Two plastic half shells meet over the top of a robot's body. The rear one needs a firm inner edge, so that the seam can be drawn shut against spills. One piece right and one left: 600 a year.

Datum: the body's centre line and the floor; depth y runs rearward from the seam.
- Rear shell: ABS, 294 mm wide inside at the seam. Its ceiling is an arc of radius 677 mm that peaks at 1,101 mm, with 51 mm shoulders. It narrows by 1.5° a side rearward.
- The front shell's rib ends at y 5, with M4 inserts at x 66, height 1,058 and x 128, height 900.
- Foam tape, 8 × 3 mm, must be squeezed to 2 mm along the shell. Stops 12 mm across surround the screws.
- Keep clear: a 78 mm pipe hole on the centre line, a side opening up to 835 mm height, and cables out to x 115.
- The tape pushes back with about 50 N a screw.

With the tape at 2 mm, the front face lies at y 7. A flat rib can be glued in there. ABS bonds to the ABS shell with the same cement and moves with it in heat.

I rout it from 8 mm sheet, for under a laser ABS melts and gives off hydrogen cyanide. The outline follows the shell from x 41, beside the pipe hole, over the shoulder and down to 842 mm, just above the side opening. Because the shell narrows rearward, I size the outline at the rear face, y 15. The glue gap is 0.15 mm there and about 0.36 mm at the front.

The inner edge runs at x 119, clear of the cables, which leaves a leg about 27 mm wide. That takes the tape along the outer edge and a 12 mm stop beside it. The two 4.5 mm holes sit opposite the inserts. Eight millimetres keep the rib stiff between screws. It is flat and square-edged, so the same piece turned over fits the other side.

CAD program (CadQuery, mm):

```python
"""Seam flange. Here x runs from the centre line, y is the height above the floor, and z runs forward from the rear face, which lies 15 behind the seam."""

import math
import cadquery as cq

WALL = 3
DRAFT = 1.5
RING_Z = 270
BODY_W = 300
BODY_TOP = 1104
CROWN_R = 680
SHOULDER_R = 54
RIB_Z, RIB_X, RIB_ROOM = 842, 41, (119, 1048, 20)  # height of the rib's lower end, x of its upper end; half width, top and radius of the room inside
LAP_OUT = 5
FLANGE_T = 8
SEAM_TAPE_SET = 2
SEAM_HOLES = ((66, 1058), (128, 900))
GLUE_GAP = 0.15
CLEAR = {3: 3.4, 4: 4.5, 5: 5.5, 6: 6.6}  # clearance holes by thread


def tan(degrees):
    return math.tan(math.radians(degrees))


RUN_OUT = 20


def shell_view(t, off=0):
    """The body's outline in the seam."""
    sides = (
        cq.Workplane("XY")
        .moveTo(0, RING_Z - RUN_OUT + BODY_TOP / 2)
        .rect(BODY_W - 2 * off, BODY_TOP)
        .extrude(t)
    )
    return (
        cq.Workplane("XY")
        .moveTo(0, BODY_TOP - CROWN_R)
        .circle(CROWN_R - off)
        .extrude(t)
        .intersect(sides)
        .edges("|Z")
        .edges(">Y")
        .fillet(SHOULDER_R - off)
    )


def seam_arch(reach, t):
    """From beside the pipe hole down to just above the side opening, inside the shell's wall as far as `reach` from the seam."""
    quarter = cq.Workplane("XY", origin=(RIB_X, RIB_Z, 0)).box(BODY_W, BODY_TOP, t, centered=False)
    return shell_view(t, WALL + GLUE_GAP + reach * tan(DRAFT)).intersect(quarter)


FLANGE_Y = LAP_OUT + SEAM_TAPE_SET
reach = FLANGE_Y + FLANGE_T
t = FLANGE_T
hole = CLEAR[4]

half_width, top, radius = RIB_ROOM
room = cq.Workplane("XY").rect(2 * half_width, 2 * top).extrude(t).edges("|Z").fillet(radius)
holes = cq.Workplane("XY").pushPoints(SEAM_HOLES).circle(hole / 2).extrude(t)

result = seam_arch(reach, t).cut(room).cut(holes)
```
